- Corner post of a welded equipment cabinet, which also carries the hinges of a small door beside it.
- It stands on the floor (height 0) and reaches the roof skin at 1,066.5 mm. Horizontal rails 30 mm square meet it at top and bottom.
- Two outer skins lie flat against it, so nothing can be reached behind them once the cabinet is closed.
- The door's two hinges are held by four M5 screws through 9 mm holes in the end skin, at heights of 173, 203, 393 and 423 mm. They lie 7 mm from the post's door-side face and reach 8.5 mm past the skin.
- The door weighs about 2 kg.
- Crane lifting can put half of a 500 kg cabinet on one corner: 2,450 N of pull.
- Used outdoors in rain, -20 to 50 °C. We need 200 a year.

A corner post that matches 30 mm rails is most simply a length of the same square tube: 30 x 30 x 2 mm in S235, sawn to 1,066.5 mm and powder coated with the cabinet. Its flat sides give both skins and the rails a face to be welded to.

The hinge screws need threads in a closed tube. The 2 mm wall alone would hold only 2 / 0.8 = 2.5 turns of M5, and no nut can be held inside. Four 7 mm holes in the end face therefore take blind rivet nuts with small heads, 8 mm across and 0.5 mm thick, set from outside. The heads end 7 - 4 = 3 mm from the tube's edge, where its 3 mm corner radius begins, so they sit flat, and the skin's 9 mm holes pass over them. An ordinary head of about 10 mm would do neither.

The holes cost little strength. Beside one, about 203 mm² of steel is left, and 2,450 / 203 = 12 MPa.

A 4 mm vent at mid-height opens into the cabinet.

CAD program (FreeCAD, mm):

```python
"""Hinge post. The origin is at its middle, 533.25 mm above the floor; the end skin lies at -X, the door towards -Y."""

import FreeCAD as App
import Part
from FreeCAD import Vector

SKIN = 1.5
STOUT = 2
RIVET_NUT_D = 7
WIDTH, HEIGHT = 1300, 1070
TUBE, TUBE_WALL, TUBE_R, VENT_D = 30, 2, 3, 4  # frame
INSIDE_W = WIDTH - 2 * SKIN
FLOOR_V, ROOF_V = STOUT - HEIGHT / 2, HEIGHT / 2 - SKIN
POST_Y = (INSIDE_W - TUBE) / 2
DOOR_GAP = 3
TERMINAL_DOOR, TERMINAL_DOOR_V = (280, 420), -235
BAY_Y = 472  # middle of the small door, from the cabinet's middle
SMALL_HINGE = 50
SMALL_HINGE_PITCH = 220

POST_V = (FLOOR_V + ROOF_V) / 2
HINGE_Y = BAY_Y + (TERMINAL_DOOR[0] - DOOR_GAP) / 2
SMALL_HINGES = [TERMINAL_DOOR_V + way * SMALL_HINGE_PITCH / 2 for way in (-1, 1)]
JAMB_SCREWS = [
    (HINGE_Y + 0.3 * SMALL_HINGE - POST_Y, v + way * 0.3 * SMALL_HINGE - POST_V)
    for v in SMALL_HINGES
    for way in (-1, 1)
]


def rounded_bar(size, radius, length):
    bar = Part.makeBox(size, size, length, Vector(-size / 2, -size / 2, -length / 2))
    corners = [e for e in bar.Edges if abs(e.Length - length) < 1e-6]
    return bar.makeFillet(radius, corners)


def square_tube(length):
    outside = rounded_bar(TUBE, TUBE_R, length)
    inside = rounded_bar(TUBE - 2 * TUBE_WALL, TUBE_R - TUBE_WALL, length)
    return outside.cut(inside)


def frame_tube(length, vents, size):
    piece = square_tube(length)
    for y, z in vents:
        # vents the tube while it is welded
        piece = piece.cut(Part.makeCylinder(size / 2, TUBE / 2, Vector(TUBE / 2, y, z), Vector(-1, 0, 0)))
    return piece


def make_post():
    return frame_tube(ROOF_V - FLOOR_V, [(0, 0)], VENT_D)


piece = make_post()
for y, z in JAMB_SCREWS:
    piece = piece.cut(Part.makeCylinder(RIVET_NUT_D / 2, TUBE / 2, Vector(-TUBE / 2, y, z), Vector(1, 0, 0)))

result = piece
Part.show(result)
```
